- Spaces a wheel's inner bearing 3.9 mm from the bracket that carries its fixed axle, and passes the axle nut's clamping force.
- Axle: 2.99 mm, through both.
- Bracket side: flat aluminium face with a plain 3 mm bore.
- Bearing side: the inner ring is 4.1 mm across and stands still. The shield, outer ring and 7.2 mm flange around it turn and must not be touched.
- Four a year.

The two ends need different diameters. Against the bearing the collar may touch only the 4.1 mm inner ring, so that end is 4.0 mm across. It stays so for 0.4 mm, which keeps the wider part away from the turning flange.

Against the bracket a 4 mm end would bear on only 5 mm² of aluminium. There the collar is 5.6 mm across and bears on about 17 mm². A cone joins the two diameters.

The 3.05 mm bore slides over the axle without tilting much. The length of 3.9 mm sets where the wheel runs, so both ends are faced square.

It is turned from 6061-T6 bar, light and ample for a short piece in pure compression.

The part in FreeCAD (millimetres):

```python
"""Axle collar."""

import FreeCAD as App
import Part
from FreeCAD import Vector

WHEEL_Y = 63.0
GEAR_W = 2.8
GEAR_DISH = 1.3
BEARING_FLANGE_T = 0.6
GEAR_FLOOR = GEAR_DISH - GEAR_W
BEARING_IN = GEAR_FLOOR - BEARING_FLANGE_T
SPACER_D = 4.0
SPACER_BORE = 3.05
NOSE_L = 0.4
COLLAR_D = 5.6
BRACKET_T = 2.0
BRACKET_Y = 55.0
BRACKET_OUT = BRACKET_Y + BRACKET_T
COLLAR_L = WHEEL_Y + BEARING_IN - BRACKET_OUT


def half_section(*points):
    """The (radius, z) section of a round piece, to revolve about z."""
    corners = [Vector(r, 0, z) for r, z in points]
    return Part.Face(Part.makePolygon(corners + corners[:1]))


COLLAR_PROFILE = ((COLLAR_D / 2, 0), (COLLAR_D / 2, COLLAR_L - 1.4), (SPACER_D / 2, COLLAR_L - NOSE_L), (SPACER_D / 2, COLLAR_L))
profile = COLLAR_PROFILE

section = half_section((SPACER_BORE / 2, 0), *profile, (SPACER_BORE / 2, profile[-1][1]))
ring = section.revolve(Vector(0, 0, 0), Vector(0, 0, 1), 360)

result = ring
Part.show(result)
```
